- In a syringe pump, a steel plate inside the pusher block pinches the plunger's flange and pushes it. This part keeps the plate square while a screw moves it.
- Distances count forward from the block's rear face. A reamed 8 mm hole in glass-filled polyamide runs from 0 to 11.5 mm.
- The plate is 2 mm thick and may be pierced on the hole's axis. Its rear face moves between 12 and 16.5 mm. The plunger lies on its front face, which must stay flat.
- With the pusher fully back, a fixed block stands 2.5 mm behind the rear face.
- The plate's screw sits 12 mm above the hole. A small syringe presses level with the hole, with 156 N at worst, and this part takes the whole moment.
- The hole is open at the rear, where the pump is wiped with water or 70% ethanol.
- Make 3,000 a year.

The moment is 156 x 12 = 1,870 N mm, and the part must also slide. A pin turned from stainless bar does both, and stands ethanol at its open end.

The body is 7.95 mm across, 0.05 less than the hole. It is 14 mm long. With the plate fully forward, 9 mm still lie in the guide. With the plate fully back, the pin stands 2 mm out of the rear face, 0.5 mm short of the fixed block. There is no room for a much longer one.

The pin is riveted into the plate. Its shoulder bears on the rear face, and its neck, once riveted, fills a 5 mm hole and widens to 7 mm in a 90-degree countersink, flush with the front, so the plunger's flange lies flat. A pin turned with that 7 mm head would not pass the plate's 5 mm hole. So the neck is turned straight, 4.96 mm across and 2.5 mm long: that is 48 mm³, as much as hole and countersink hold, and the 0.5 mm that stands proud is riveted down to fill them. If the neck carried the moment alone, it would see 1,870 / 12.3 = 152 MPa, which 304 bears.

A 0.4 mm chamfer leads the free end into the hole.

CAD program (CadQuery, mm):

```python
"""Guide pin, as turned; its straight neck is riveted into the plate. z = 0 at its shoulder, and +z is forward."""

import cadquery as cq

PIN_D = 7.95
PIN_L = 14
NECK_D = 4.96
NECK_L = 2.5  # 0.5 stands proud of the plate, to be riveted into its countersink

r, neck = PIN_D / 2, NECK_D / 2

result = (
    cq.Workplane("XZ")
    .polyline([
        (0, -PIN_L),
        (r - 0.4, -PIN_L),
        (r, 0.4 - PIN_L),
        (r, 0),
        (neck, 0),
        (neck, NECK_L),
        (0, NECK_L),
    ])
    .close()
    .revolve(360, (0, 0, 0), (0, 1, 0))
)
```
